User-side case half of a handheld drone controller; 200,000 a year, dusty play. Datum (mm): centre of the parting plane; x right, y noseward, z userward. The rear half shares the 125x93 outline, has a rebate 1.2 in, 1.7 deep, and clamps at z=-6 with 2.2x8 screws at (±22,23), (±50,-34). The board's face is z=-2.5, screws (±11,19), (±44,-16). Sticks pivot at (±38,5,3.95), tilt 26°, have 13.5-radius skirts and stop on the case 10.5 off-axis at z=14.3 with 39 N. Four 6 mm buttons, radius 23, 28° apart, centre on 213.5° about the right stick (left mirrored); their 2 mm carrier starts at z=2.5, with 2.2 holes at radius 34.2, 0/±42°. The central 13.5 power button has a 16 flange up to z=8.6, slotted 1.8 at y=8. Shoulder buttons 17.4 wide cross the rim at (±39,30.5), turned 16.5°; their 2.5 pins at (±14.5,27) reach z=3.

Everything meets in this piece, so it is one ABS moulding that carries the other parts on bosses, pegs and sockets. A two-plate tool gated at the nose is enough, because every hole runs along the pull. The wall is 2 mm, with 3° of draft outside, or 1.9° on the sides of the rings round the sticks.

At the rim it thickens to 2.5 mm and carries a lip 1.5 mm high, 0.15 mm clear of the rebate and cut away at the shoulder buttons. Raised rings round the sticks bring the stop edge up to z = 14.3 and leave room for the skirts. Each opening is a bowed square, 21 mm across its sides, so a neck lands 10.5 mm from the axis.

Screw bosses are 4.6 mm at their ends, with pilot holes of 1.5 mm that widen to between 1.7 and 1.8 at the mouth. Collars guide the small buttons. The carriers sit on 2 mm pegs, whose ends are heat-staked to 3.6 mm heads, so no glue or extra screws are needed. A 1.1 mm rib in the power button's slot keeps it from turning.

CAD program (CadQuery, mm):

```python
"""Front shell."""

import cadquery as cq
from math import cos, radians, sin, sqrt, tan

WALL, RIM_WALL, DRAFT, INNER_DRAFT = 2, 2.5, 3, 0.7  # the wall thickens toward the rim, for lip and rebate
FACE = 11
CONTOUR = [
    ((0, -14), (0, -6)),
    ((13, -19), (16, -11)),
    ((23.7, -30.8), (29, -20)),
    ((31.1, -39), (34.5, -23)),
    ((41.2, -47.3), (40, -25)),
    ((51.3, -51.3), (44, -26.5)),
    ((58.9, -47.3), (47, -25)),
    ((62.1, -36.9), (48.5, -21)),
    ((62.4, -22), (48.5, -14)),
    ((60.8, -4), (47, -4)),
    ((57.6, 10.8), (43.5, 4)),
    ((51.9, 25.3), (38, 8.5)),
    ((41, 42), (29, 10)),
    ((22, 54), (15, 10)),
    ((0, 57), (0, 10)),
]
ROLL = (4, 86)  # degrees of a quarter ellipse, from the rim to the flat
NOSE_Y, WAIST_Y, WAIST = 42, -30.8, (60, 28)
SHOULDER_AT, SHOULDER_ANGLE = (39, 30.5), -16.5
SHOULDER = cq.Location((*SHOULDER_AT, 0), (0, 0, 1), SHOULDER_ANGLE)  # x along the right shoulder, y out of it
NOSE = [(14.9, NOSE_Y), (20, 33.8), (20, 32.1), (25, 31.8)]
SHOULDER_SPAN = (-8.9, 9.5)
CORNER = [(70, 15), (70, -60)]
NOSE_FACET = [(0, 41.8, 4), (10, 41.8, 4), (0, 39.1, 8.4)]
SHOULDER_FACET = [(30.5, 32.8, 3), (47, 27.9, 3), (25.6, 31.2, 9.5)]
WAIST_FACETS = [[(0, -30.7, 1), (10, -30.7, 1), (0, -27.2, FACE)], [(15.3, -27.2, FACE), (23, -18.3, FACE), (23.7, WAIST_Y, 5.5)]]
VALLEY_FACETS = [
    [(13.4, 39.1, 8.4), (8.3, 14.8, FACE), (19, 32, 4.6)],
    [(25.6, 31.2, 9.5), (11, 12.7, FACE), (19.6, 31.8, 4.6)],
    [(8.3, 14.8, FACE), (11, 12.7, FACE), (10.2, 14.2, 10)],
]
TONGUE = [(0, -22.4), (3.5, -21.7), (5.9, -19), (7.3, -14), (9.4, -6), (12, -0.5)]
GROOVE = [(24.2, -24.7), (37.2, -24.7), (48.3, -33.3), (54.4, -49)]
GROOVE_END, GROOVE_W, GROOVE_DEPTH = (55, -50.5, -0.5), 0.9, 0.45
LIP_H, LIP_SEAT, LIP_PLAY = 1.5, 1.2, 0.15
KEY_RISE = 0.4  # how far each button can rise off its switch, so that no tolerance holds the switch in
BOARD_TOP = -2.5
BOARD_SCREWS = [(11, 19), (44, -16)]
SHELL_SCREWS = [(22, 23), (50, -34)]
PILOT_D = 1.5
BOSS_D = 4.6
BOSS_FOOT = -6
PILOT_TOP = 7.3
RIB_T = 1.1
STICK = (38, 5)
SURROUND_R, SURROUND_TOP, THROAT_Z = 17.3, 15.2, 14.3
OPENING, OPENING_BOW, OPENING_R = 21, 45, 5.6
KEY_ARC, KEY_MIDDLE, KEY_STEP = 23, 213.5, 28
KEY_HOLE = 6.7
KEY_TOP = 13
FIELD_W, FIELD_SWEEP, FIELD_RISE = 8.9, 103, 0.35
TACT_H = 5
ARM_T = 0.9
SPINE_W = 2
PEG_ARC = 34.2
PEG_D = 2
STAKE_D, STAKE_H = 3.6, 1  # a peg's tail is heat-staked to a head
POWER_HOLE = 14.2
POWER_TOP = 13.2
POWER_FLANGE_T = 1.2
LATCH_TRAVEL = 2
BUMPER_L = 17.4
BUMPER_H = 6.2
BUMPER_Z = -3.4
BUMPER_PLAY = 0.25
PIN_X = -22.5
PIN_Y = -10.3
PIN_D = 2.5
PIN_ENDS = (-9, 3)
LEVER_W = 4.6
CLUSTER_Z = BOARD_TOP + TACT_H
POWER_Z = FACE - WALL - KEY_RISE - POWER_FLANGE_T
NOTCH_Z = BUMPER_Z - BUMPER_H / 2 - BUMPER_PLAY
SOCKET_FACES = [BUMPER_Z + way * (LEVER_W / 2 + 0.3) for way in (-1, 1)]
KEY_ANGLES = [KEY_STEP * (k - 1.5) for k in range(4)]
PEG_ANGLES = [KEY_ANGLES[0], 0, KEY_ANGLES[-1]]
CLUSTERS = [
    cq.Location((STICK[0], STICK[1], 0), (0, 0, 1), KEY_MIDDLE),
    cq.Location((-STICK[0], STICK[1], 0), (0, 0, 1), 180 - KEY_MIDDLE),
]


def other_side(points):
    return [(-p[0], *p[1:]) for p in reversed(points) if p[0]]


def both(points):
    """The right-hand points and their mirror images, in one run."""
    return [*points, *other_side(points)]


def polar(radius, angle):
    return radius * cos(radians(angle)), radius * sin(radians(angle))


def placed(place, x, y):
    return tuple((place * cq.Location((x, y, 0))).toTuple()[0][:2])


KEYS = [placed(c, *polar(KEY_ARC, a)) for c in CLUSTERS for a in KEY_ANGLES]
PEGS = [placed(c, *polar(PEG_ARC, a)) for c in CLUSTERS for a in PEG_ANGLES]
PINS = both([placed(SHOULDER, PIN_X, PIN_Y)])


def at(spots, shape):
    """Copies of a shape at these points."""
    return cq.Compound.makeCompound([shape.moved(cq.Location((x, y, 0))) for x, y in spots])


def beyond(points, inset=0, side=1):
    """All that lies above and outside a facet, set back by inset."""
    a, b, c = (cq.Vector(side * x, y, z) for x, y, z in points)
    normal = (b - a).cross(c - a)
    normal = (normal * normal.z).normalized()
    plane = cq.Plane(a - normal * inset, b - a, normal)
    return cq.Workplane(plane).box(400, 400, 200, centered=(True, True, False))


def post(d, z0, z1, taper=INNER_DRAFT):
    """A drafted round post or core pin: d across at z0, growing toward z1."""
    wide = d / 2 + abs(z1 - z0) * tan(radians(taper))
    return cq.Solid.makeCone(d / 2, wide, abs(z1 - z0), cq.Vector(0, 0, z0), cq.Vector(0, 0, 1 if z1 > z0 else -1))


def rod(d, z0, z1):
    """A plain round pin or hole."""
    return cq.Solid.makeCylinder(d / 2, abs(z1 - z0), cq.Vector(0, 0, min(z0, z1)))


def pad(length, width, z0, z1, taper=INNER_DRAFT):
    """A drafted block or pocket: length by width at z0, narrowing toward z1."""
    plane = cq.Plane((0, 0, z0), (1, 0, 0), (0, 0, 1 if z1 > z0 else -1))
    return cq.Workplane(plane).rect(length, width).extrude(abs(z1 - z0), taper=taper)


def contour(inset, share):
    """A level line of the rounded body: share is 0 at the rim and 1 at the flat."""
    rim = [cq.Vector(*p) for p in both([row[0] for row in CONTOUR])]
    flat = [cq.Vector(*p) for p in both([row[1] for row in CONTOUR])]
    after, before = rim[1:] + rim[:1], rim[-1:] + rim[:-1]
    run = [0.0]
    for a, b in zip(rim, after):
        run.append(run[-1] + (b - a).Length)
    rim = [p + cq.Vector(0, 0, inset).cross((b - a).normalized()) for a, p, b in zip(before, rim, after)]
    first, last = map(radians, ROLL)
    t = first + (last - first) * share
    inward = (cos(first) - cos(t)) / (cos(first) - cos(last))
    rise = cq.Vector(0, 0, (FACE - inset * WALL / RIM_WALL) * (sin(t) - sin(first)) / (sin(last) - sin(first)))
    points = [p + (q - p) * inward + rise for p, q in zip(rim, flat)]
    return cq.Wire.assembleEdges([cq.Edge.makeSpline(points, periodic=True, parameters=run)])


def pillow(inset):
    """The rounded body with both grips."""
    return cq.Solid.makeLoft([contour(inset * RIM_WALL / WALL, k / 4) for k in range(5)])


def blank(inset):
    """The rounded body, with the chamfered waist between its grips, trimmed at nose and shoulders."""
    side = inset * RIM_WALL / WALL
    body = pad(WAIST[0], WAIST[1] - 2 * side, 0, FACE - inset, taper=DRAFT).translate((0, WAIST_Y + WAIST[1] / 2, 0))
    edge, corner = WAIST_FACETS
    body = body.cut(beyond(edge, inset)).cut(beyond(corner, inset)).cut(beyond(corner, inset, -1))
    return body.union(pillow(inset)).intersect(nose_outline(side).extrude(FACE + 1, taper=DRAFT))


def nose_outline(inset):
    """The outline of nose and shoulders, closed far outside the grips."""
    corners = both([*NOSE, *(placed(SHOULDER, x, 0) for x in SHOULDER_SPAN), *CORNER])[::-1]
    outline = cq.Workplane("XY").polyline(corners).close()
    return outline.offset2D(-inset, "intersection") if inset else outline


def rim(inset):
    """The outline in the parting plane, drawn down to the depth of the lip."""
    grips = cq.Workplane("XY").add(contour(inset, 0)).toPending().extrude(-LIP_H)
    waist = (
        cq.Workplane("XY", origin=(0, WAIST_Y + WAIST[1] / 2, 0))
        .rect(WAIST[0], WAIST[1] - 2 * inset)
        .extrude(-LIP_H)
    )
    return grips.union(waist).intersect(nose_outline(inset).extrude(-LIP_H))


def scoop(facets, inset, start):
    """What lies outside all these facets, from x = start outward."""
    cutter = cq.Workplane("XY").box(70, 60, 20, centered=False).translate((start, 0, 0))
    for points in facets:
        cutter = cutter.intersect(beyond(points, inset))
    return cutter.mirror("YZ", union=True)


def front_body(inset):
    """The front half as a solid: its outside, or with inset the room within."""
    return (
        blank(inset)
        .cut(beyond(NOSE_FACET, inset))
        .cut(scoop(VALLEY_FACETS, inset, 1))
        .cut(scoop([SHOULDER_FACET], inset, 22))
        .union(at(both([STICK]), surround(inset).val()))
    )


def surround(inset):
    """The raised ring round a stick."""
    r, top = SURROUND_R - inset, SURROUND_TOP - 0.8 * inset
    return (
        cq.Workplane("XZ")
        .moveTo(OPENING / 2, top)
        .lineTo(0, top)
        .lineTo(0, 2)
        .lineTo(r + 0.3, 2)
        .lineTo(r, top - 4.1)
        .radiusArc((r - 0.6, top - 3.4), -0.8)
        .radiusArc((OPENING / 2, top), -8)
        .close()
        .revolve(360, (0, 0, 0), (0, 1, 0))
    )


def v_sections(spots):
    """Sections of a V-groove at these points of the surface, each given with its normal."""
    points = [p for p, _ in spots]
    sections = []
    for (p, normal), before, after in zip(spots, points[:1] + points, points[1:] + points[-1:]):
        across = ((p - before) + (after - p)).cross(normal).normalized() * GROOVE_W
        corners = [p - normal * GROOVE_DEPTH, p + normal * GROOVE_DEPTH + across, p + normal * GROOVE_DEPTH - across]
        sections.append(cq.Wire.makePolygon(corners, close=True))
    return sections


def landing(body, p):
    """Where a point comes straight down on a body, with the normal there."""
    inside = cq.Edge.makeLine(p, cq.Vector(p.x, p.y, -1)).intersect(body)
    spot = max(inside.Vertices(), key=lambda v: v.Z)
    face = min(body.Faces(), key=lambda f: f.distance(spot))
    return spot.Center(), face.normalAt(spot.Center()).normalized()


def grooves():
    """The groove round the tongue, and three straight runs on each grip."""
    line = cq.Edge.makeSpline([cq.Vector(x, y, FACE) for x, y in other_side(TONGUE) + TONGUE])
    tongue = cq.Solid.makeLoft(v_sections([(line.positionAt(k / 16), cq.Vector(0, 0, 1)) for k in range(17)]))
    corners = [cq.Vector(x, y, 2 * FACE) for x, y in GROOVE]
    plan = [a + (b - a) * (k / 4) for a, b in zip(corners, corners[1:]) for k in range(4)] + corners[-1:]
    body = pillow(0)
    spots = [landing(body, p) for p in plan]
    sections = v_sections([*spots, (cq.Vector(*GROOVE_END), (corners[-1] - corners[-2]).normalized())])
    runs = [cq.Solid.makeLoft(sections[a:b]) for a, b in ((0, 5), (4, 9), (8, None))]
    return [tongue, *runs, *(run.mirror("YZ") for run in runs)]


def opening(width, z):
    """The bowed square through which a stick comes."""
    middle = width / 2
    reach = OPENING_BOW - middle
    corner = (sqrt(2 * OPENING_BOW**2 - reach**2) - reach) / 2
    square = (
        cq.Workplane("XY", origin=(0, 0, z))
        .moveTo(corner, -corner)
        .threePointArc((middle, 0), (corner, corner))
        .threePointArc((0, middle), (-corner, corner))
        .threePointArc((-middle, 0), (-corner, -corner))
        .threePointArc((0, -middle), (corner, -corner))
        .close()
        .val()
    )
    return square.fillet2D(OPENING_R + (width - OPENING) / 2, square.Vertices())


def bumper_notches():
    """Room for both shoulder buttons in the wall."""
    top = BUMPER_L / 2 + BUMPER_PLAY + 0.1
    foot = top + NOTCH_Z / tan(radians(89))
    notch = (
        cq.Workplane("XZ")
        .polyline([(-top, 0), (-foot, NOTCH_Z), (foot, NOTCH_Z), (top, 0)])
        .close()
        .extrude(RIM_WALL + 0.9, both=True)
    )
    return cq.Workplane(obj=notch.val().moved(SHOULDER)).mirror("YZ", union=True)


def front_core_side():
    """All that lies behind the middle of the front wall."""
    behind = cq.Workplane("XY", origin=(0, 0, -40)).box(200, 200, 40, centered=(True, True, False))
    return front_body(WALL / 2).union(behind)


def make_front_shell():
    """Drawn with its pegs already staked over the button clusters.

    It is moulded with plain pegs, without heads, that reach z = -1; the 3.5 mm below the carriers melts into the heads.
    """
    fittings = (
        cq.Workplane("XY")
        # Screw bosses, and ribs that tie those in the grips to the wall
        .union(at(both(BOARD_SCREWS), post(BOSS_D, BOARD_TOP, FACE)))
        .union(at(both(SHELL_SCREWS), post(BOSS_D, BOSS_FOOT, FACE)))
        .union(at(both(SHELL_SCREWS[1:]), pad(32, RIB_T, FACE, 3).val()))
        # Guide collars and pegs for the button clusters, sockets for the shoulder buttons
        .union(at(KEYS, post(KEY_HOLE + 2.1, CLUSTER_Z + ARM_T + KEY_RISE, FACE)))
        .union(at(PEGS, post(PEG_D + 1, CLUSTER_Z + SPINE_W, FACE)))
        .union(at(PEGS, post(PEG_D, CLUSTER_Z + SPINE_W, CLUSTER_Z, taper=-INNER_DRAFT)))
        .union(at(PEGS, rod(STAKE_D, CLUSTER_Z - STAKE_H, CLUSTER_Z)))
        .union(at(PINS, post(PIN_D + 2.4, SOCKET_FACES[1], FACE)))
        # Key for the power button
        .union(at([(0, POWER_HOLE / 2 + 1.3)], pad(RIB_T, 2.2, FACE, POWER_Z - LATCH_TRAVEL).val()))
        .intersect(front_core_side())
    )

    lip = rim(LIP_SEAT + LIP_PLAY).cut(rim(RIM_WALL - 0.05)).cut(bumper_notches())

    inner, outer, end = KEY_ARC - FIELD_W / 2, KEY_ARC + FIELD_W / 2, FIELD_SWEEP / 2
    field = (
        cq.Workplane("XY", origin=(0, 0, FACE - 1.2))
        .moveTo(*polar(inner, -end))
        .threePointArc((inner, 0), polar(inner, end))
        .tangentArcPoint(polar(outer, end), relative=False)
        .threePointArc((outer, 0), polar(outer, -end))
        .tangentArcPoint(polar(inner, -end), relative=False)
        .close()
        .extrude(1.2 + FIELD_RISE)
        .faces(">Z")
        .edges()
        .chamfer(FIELD_RISE - 0.05)
    )

    window = cq.Solid.makeLoft(
        [opening(OPENING + more, z) for z, more in ((10, 0.4), (THROAT_Z, 0), (SURROUND_TOP + 0.1, 1.2))],
        True,
    )

    shell = cq.Workplane(obj=front_body(0).val().cut(*grooves()))
    for place in CLUSTERS:
        shell = shell.union(field.val().moved(place))
    return (
        shell.cut(front_body(WALL))
        .union(fittings)
        .union(lip)
        .cut(at(both([STICK]), window))
        .cut(at(KEYS, post(KEY_HOLE, KEY_TOP, CLUSTER_Z)))
        .cut(post(POWER_HOLE, POWER_TOP, FACE - 2 * WALL))
        .cut(at(both(BOARD_SCREWS + SHELL_SCREWS), post(PILOT_D, PILOT_TOP, BOSS_FOOT)))
        .cut(at(PINS, post(PIN_D + 0.2, PIN_ENDS[1] + 1, SOCKET_FACES[1])))
    )


result = make_front_shell()
```
